Three openings in a plate need closing from below so that the top can be wiped, while the optics behind still see out. The sensors work in infrared; a lamp must shine through as well.

With the datum on the plate's underside at the first opening's centre, y rearward, the openings are 10 x 16.5 mm at (0, 0), 10 x 7 mm at (0, 27.5) and 3.2 mm round at (0, −32). A circuit board hangs 2 mm below the plate on four 6 mm spacers that must bear on the plate itself, at x −11 and 31, y −14 and 39. The range sensor stands 1 mm proud of the board and allows at most 0.5 mm of air to the window. The free area is x −17 to 45, y −40 to 55. Room temperature, 2,000 a year.

One pane for all three openings means one part to glue and one continuous seal. Smoked PET hides the board, and a grade tinted with infrared-passing dye, not carbon black, lets the sensors see out; the lamp's brightness needs a test.

The thickness comes from the range sensor. Of the 2 mm between plate and board it takes 1 mm, so the pane must fill at least 0.5 mm of the rest. At 0.6 mm it leaves 0.4 mm of air: within the limit, and without touching the sensor.

The outline is a plain 52 x 80 mm rectangle with 2 mm corners, reaching 5 mm past the spacers' centres at the sides and rear. At the front it runs to y −36, which gives the lamp's hole 2.4 mm of glued border. Four 6.4 mm holes let the spacers through with 0.2 mm all round, so the board's height doesn't depend on glue or plastic.

Everything is flat, so the pane is simply laser cut from sheet.

The part in build123d (millimetres):

```python
"""Pane. Bonded under the plate, it seals both windows and the lamp's hole. Its lower face is z = 0; the plate's underside lies at z = 0.6."""

from build123d import *

BOARD_AT, BOARD_PITCH = (10, 12.5), (42, 53)
BOARD_RIM = 5
BOARD_FRONT = -36
BOARD_R = 2
PANE_HOLE = 6.4
PANE_T = 0.6  # leaves 0.4 of air over the range sensor, inside the 0.5 that it allows without a gasket


def grid(centre, pitch):
    return [(centre[0] + i * pitch[0] / 2, centre[1] + j * pitch[1] / 2) for i, j in ((-1, -1), (1, -1), (1, 1), (-1, 1))]


BOARD_SCREWS = grid(BOARD_AT, BOARD_PITCH)


def board_outline(side, hole):
    back = BOARD_AT[1] + BOARD_PITCH[1] / 2 + BOARD_RIM
    with BuildSketch() as outline:
        with Locations((side * BOARD_AT[0], back)):
            RectangleRounded(BOARD_PITCH[0] + 2 * BOARD_RIM, back - BOARD_FRONT, BOARD_R, align=(Align.CENTER, Align.MAX))
        with Locations(*[(side * x, y) for x, y in BOARD_SCREWS]):
            Circle(hole / 2, mode=Mode.SUBTRACT)
    return outline.sketch


with BuildPart() as pane:
    extrude(board_outline(1, PANE_HOLE), amount=PANE_T)

result = pane.part
```
